A therapist steadies a patient's walking frame by a webbing loop behind the shoulder. Bare webbing cuts into the hand, so the loop needs padding.

- Webbing: 50 mm wide and 2 mm thick. From its screws it runs straight for 170 mm, turns through 202 degrees with an outside radius of 28 mm, and runs straight back for 131 mm.
- The middle between the screws lies on the centre line of an upright metal strip 40 mm wide. The webbing lies against the strip and leaves it at 36 degrees. The padding goes on the loop's outside, which is the side toward the strip, and must not get between the two.
- Pull: up to 150 N by one hand, many times a day.
- 150 a year.

The pad is two plain strips of foam, die cut flat and glued round the outside and the inside of the bend, and to each other beyond the webbing's edges. It needs no moulded shape, because 6 mm foam follows radii of 28 and 26 mm by itself.

At 62 mm it is 6 mm wider than the webbing on each side, so a palm closed round the outside meets foam and not the woven edge. The fingers go through the loop and pull on the inside of the bend, where a strip on the outside alone would leave the webbing and both its edges bare. A second strip of the same foam, 62 mm wide, 6 mm thick and 264 mm long, therefore lines the inside over the same stretch; it leaves 52 - 12 = 40 mm across the bend for the fingers, and its ends stay 6 mm apart where the straights draw together. Along both edges of the webbing the strips are pressed together over their spare 6 mm, so the glue joint shuts the woven edges in; the program draws the 2 mm between them there as filled with foam.

It covers the whole bend and 86 mm of each straight. On the first straight it therefore starts 84 mm from the screws. There its nearer corner is 84 sin 36 - 31 cos 36 = 24 mm from the upright's middle, 4 mm clear of the edge, and the webbing can lie flat on the metal. On the way back it ends 45 mm before the straight does, so the end stays free to fold back to the screws.

The part in CadQuery (millimetres):

```python
"""Loop pad: two strips, glued together beyond the edges of the webbing between them. It starts at x = 0, which is 84 mm from the screws; z = 0 is its outer face, and the first straight of the webbing lies on z = 6."""

import math
import cadquery as cq

WEBBING_W = 50
WEBBING_T = 2
PULL_R = 26
PULL_CLOSE = 22
PULL_PAD_W = 62
PULL_PAD_T = 6
PULL_PAD_RUN = 86


def sin(angle):
    return math.sin(math.radians(angle))


def cos(angle):
    return math.cos(math.radians(angle))


def trace(path, thickness):
    """Stations (x, z, heading) along the underside of a strip. A number is a straight, (inner radius, angle) a bend; a positive angle folds up."""
    stations = [(0, 0, 0)]
    for step in path:
        x, z, heading = stations[-1]
        if isinstance(step, tuple):
            radius, angle = (step[0] + thickness if step[1] > 0 else -step[0]), step[1]
            stations.append((x + radius * (sin(heading + angle) - sin(heading)), z - radius * (cos(heading + angle) - cos(heading)), heading + angle))
        else:
            stations.append((x + step * cos(heading), z + step * sin(heading), heading))
    return stations


PULL_PAD_STRIP = ([PULL_PAD_RUN, (PULL_R - PULL_PAD_T, 180 + PULL_CLOSE), PULL_PAD_RUN], 2 * PULL_PAD_T + WEBBING_T, PULL_PAD_W)  # both strips, and the webbing's way between them
WEBBING_WAY = ([PULL_PAD_RUN, (PULL_R, 180 + PULL_CLOSE), PULL_PAD_RUN], WEBBING_T, WEBBING_W)


def strip(path, thickness, width):
    """A bent strip that starts along x with its underside on z = 0."""
    def beside(station, lift):
        return station[0] - lift * sin(station[2]), station[1] + lift * cos(station[2])

    def draw(side, k, end, lift):
        step = path[k]
        if isinstance(step, tuple):
            middle = trace([*path[:k], (step[0], step[1] / 2)], thickness)[-1]
            return side.threePointArc(beside(middle, lift), beside(end, lift))
        return side.lineTo(*beside(end, lift))

    stations = trace(path, thickness)
    side = cq.Workplane("XZ").moveTo(0, 0)
    for k in range(len(path)):
        side = draw(side, k, stations[k + 1], 0)
    side = side.lineTo(*beside(stations[-1], thickness))
    for k in reversed(range(len(path))):
        side = draw(side, k, stations[k], thickness)
    return side.close().extrude(width / 2, both=True)


result = strip(*PULL_PAD_STRIP).cut(strip(*WEBBING_WAY).translate((0, 0, PULL_PAD_T)))
```
